- Closes the plain end of a dry electronics can that works at 3,000 m, where the sea presses with 30 MPa. Nothing passes through this end.
- Datum: the tube's end face. The tube is titanium, 220 mm outside, 180 mm bore, with a 3 mm deep lead-in at the mouth.
- The tube's end has four M8 threads, 18 mm deep, on a 200 mm circle at 45° to the can's upright.
- Must stay tight on deck too, where no pressure holds it on.
- Opened now and then for service.
- Needed: 30 a year.

The sea pushes this cap onto the tube, so the screws only hold it on deck. Strength comes from thickness. The flange is 40 mm thick and a 16 mm spigot makes 56 mm across the middle. As a plate supported at 100 mm radius, it sees 1.25 x 30 x (100/56)² = about 120 MPa, against 275 yield for grade 2 titanium. Using the tube's own metal avoids a galvanic pair at the seal.

It is turned from bar. The spigot is 0.1 mm smaller than the bore, with a 1 mm chamfer to find its way in. Its groove, 5.4 mm wide on a 173.6 mm floor, squeezes a 4 mm O-ring to 3.2 mm. The groove starts 6.3 mm from the flange, beyond the tube's 3 mm lead-in, so the ring seals on the true bore. Four 9 mm holes pass the M8 screws. The outer rim has a 3 mm chamfer.

With the screw holes alone, the cap couldn't be pulled off for service: its rim is flush with the tube, and nothing else gives a tool a hold against the O-ring's grip. So it has two M8 jacking threads on the 200 mm circle, opposite each other and midway between screw holes, where the tube's end is solid. Each is threaded over the 12 mm next to the tube and drilled 9 mm through the other 28 mm, which takes the screw's plain shank. Two of the cap's own M8 x 55 screws push on the tube's end and lift the cap 55 - 40 = 15 mm. The groove ends 11.7 mm from the flange, so this frees the ring.

Nothing yet lets pressure out of the can. If it leaks at depth and seals again on the way up, the four screws yield at 4 x 36.6 x 600 / 25,400 = about 3.5 MPa inside, and even less can throw the cap at whoever undoes them. Nothing may pass through this end, so the connector cap's designer is asked for a relief valve that opens at about 0.1 MPa and keeps out the sea's 30 MPa, before either cap is made. An M14 x 1.5 port for it fits 70 mm below that cap's centre, clear of the connectors and of the tray inside. The 0.1 MPa that it can leave inside still pushes on the cap with 0.1 x 25,400 = about 2,500 N, so the valve must also open by hand, and is opened before any screw is undone.

CAD program (FreeCAD, mm):

```python
"""Can blank cap."""

import math
import FreeCAD as App
import Part
from FreeCAD import Vector


def polar(radius, degrees):
    return radius * math.cos(math.radians(degrees)), radius * math.sin(math.radians(degrees))


def ring(diameter, count, first=0):
    """Points evenly spaced on a pitch circle."""
    return [polar(diameter / 2, first + 360 * k / count) for k in range(count)]


CLEAR = {3: 3.4, 4: 4.5, 5: 5.5, 6: 6.6, 8: 9, 10: 11, 12: 13.5, 16: 17.5, 20: 22, 24: 26, 30: 33}
LEAD_IN = 1
RUNNING = 0.1
CAN_D = 220
CAN_BORE = 180
CAN_CAP_T = 40
CAN_SPIGOT = 16
CAN_SCREWS = ring(200, 4, 45)
CAN_JACKS = ring(200, 2)  # two of the cap's own screws push it off the tube here
JACK_THREAD = 12


def sleeve(bore, outside, start, end):
    outer = Part.makeCylinder(outside / 2, end - start, Vector(0, 0, start))
    return outer.cut(Part.makeCylinder(bore / 2, end - start, Vector(0, 0, start)))


def holes(points, diameter, start, end):
    return [Part.makeCylinder(diameter / 2, end - start, Vector(x, y, start)) for x, y in points]


def spigot_cap(outside, thickness, bore):
    """z = 0 on the tube's end; the spigot with its O-ring groove points to +z."""
    land = (bore - RUNNING) / 2
    body = Part.makeCone(outside / 2 - 3, outside / 2, 3, Vector(0, 0, -thickness))
    body = body.multiFuse([
        Part.makeCylinder(outside / 2, thickness - 3, Vector(0, 0, 3 - thickness)),
        Part.makeCylinder(land, CAN_SPIGOT - LEAD_IN),
        Part.makeCone(land, land - LEAD_IN, LEAD_IN, Vector(0, 0, CAN_SPIGOT - LEAD_IN)),
    ]).removeSplitter()
    return body.cut(sleeve(bore - 6.4, bore, CAP_SEAL_Z - 2.7, CAP_SEAL_Z + 2.7))


CAP_SEAL_Z = 9


def can_cap():
    cap = spigot_cap(CAN_D, CAN_CAP_T, CAN_BORE)
    for hole in holes(CAN_SCREWS, CLEAR[8], -CAN_CAP_T, 0):
        cap = cap.cut(hole)
    for hole in holes(CAN_JACKS, CLEAR[8], -CAN_CAP_T, -JACK_THREAD):
        cap = cap.cut(hole)
    for hole in holes(CAN_JACKS, 8, -JACK_THREAD, 0):  # M8 threads
        cap = cap.cut(hole)
    return cap


result = can_cap()
Part.show(result)
```
